The incubator's door is a folded steel pan, open at the back. Along its hinge side the wall ends in a bare edge, so that the hinge plates can be welded in first. This part then closes that side of the back, stiffens the edge and gives the door's inner liner something to screw to.

Measure from the middle of the door's front face. The side wall's inner face is 348.8 mm to the right and the wall ends 54.6 mm deep; the door's back plane is at 56 mm. The pan's top and bottom flanges lie in that plane and end 287 mm above and below the middle. Two 3.9 mm tapping screws hold the liner at 296 mm to the right, 155 mm up and down. A 570 mm square slab of insulation goes in from behind afterwards.

It has to be in place before the pan is powder coated. Yearly number: 600.

An L-shaped strip does all three jobs. Its wide leg lies in the door's back plane and takes the liner's screws; its narrow leg lies against the inside of the side wall for spot welds.

The wide leg reaches in to 287 mm. That puts 9 mm of metal beyond the screws and still clears the insulation, whose edge is at 285 mm. The narrow leg is 18 mm, of which about 15.6 mm is flat beside the bend, enough for a row of welds.

At 573.6 mm long it drops between the pan's top and bottom flanges with 0.2 mm at each end.

It is 1.21 mm DC01 steel, laser-cut with one bend, the same kind of steel as the pan, so the two weld and powder coat together. The 3 mm screw holes let the tapping screws cut their own thread.

CAD program (FreeCAD, mm):

```python
"""Hinge rail."""

import FreeCAD as App
import Part
from FreeCAD import Vector
from math import sqrt

SHEET = 1.21
SEAM = 0.2
PILOT = 3.0
WIDTH = 700
HALF = WIDTH / 2
DOOR_D = 56
RETURN = 63
OPENING = HALF - RETURN
LINER_ROW = 296
LINER_SCREWS = [(x, y) for x in (-150, 150) for y in (-LINER_ROW, LINER_ROW)]
LINER_SCREWS += [(x, y) for x in (-LINER_ROW, LINER_ROW) for y in (-155, 155)]

length = 2 * (OPENING - SEAM)
outer = HALF - SHEET
bottom = -DOOR_D
top = 18 - DOOR_D

# The bend has an inside radius of one sheet thickness
r_in = SHEET
r_out = r_in + SHEET
bend_x = outer - r_out
bend_z = bottom + r_out


def point(x, z):
    """A point of the section, at the low y end of the rail."""
    return Vector(x, -length / 2, z)


def bend(r):
    """The quarter arc of the bend, from the floor to the upright leg."""
    return Part.Arc(
        point(bend_x, bend_z - r),
        point(bend_x + r / sqrt(2), bend_z - r / sqrt(2)),
        point(bend_x + r, bend_z),
    ).toShape()


section = Part.Wire([
    Part.makeLine(point(OPENING, bottom), point(bend_x, bottom)),
    bend(r_out),
    Part.makeLine(point(outer, bend_z), point(outer, top)),
    Part.makeLine(point(outer, top), point(outer - SHEET, top)),
    Part.makeLine(point(outer - SHEET, top), point(outer - SHEET, bend_z)),
    bend(r_in),
    Part.makeLine(point(bend_x, bottom + SHEET), point(OPENING, bottom + SHEET)),
    Part.makeLine(point(OPENING, bottom + SHEET), point(OPENING, bottom)),
])
rail = Part.Face(section).extrude(Vector(0, length, 0))

holes = [Part.makeCylinder(PILOT / 2, 200, Vector(x, y, -100)) for x, y in LINER_SCREWS]
rail = rail.cut(holes)

result = rail
Part.show(result)
```
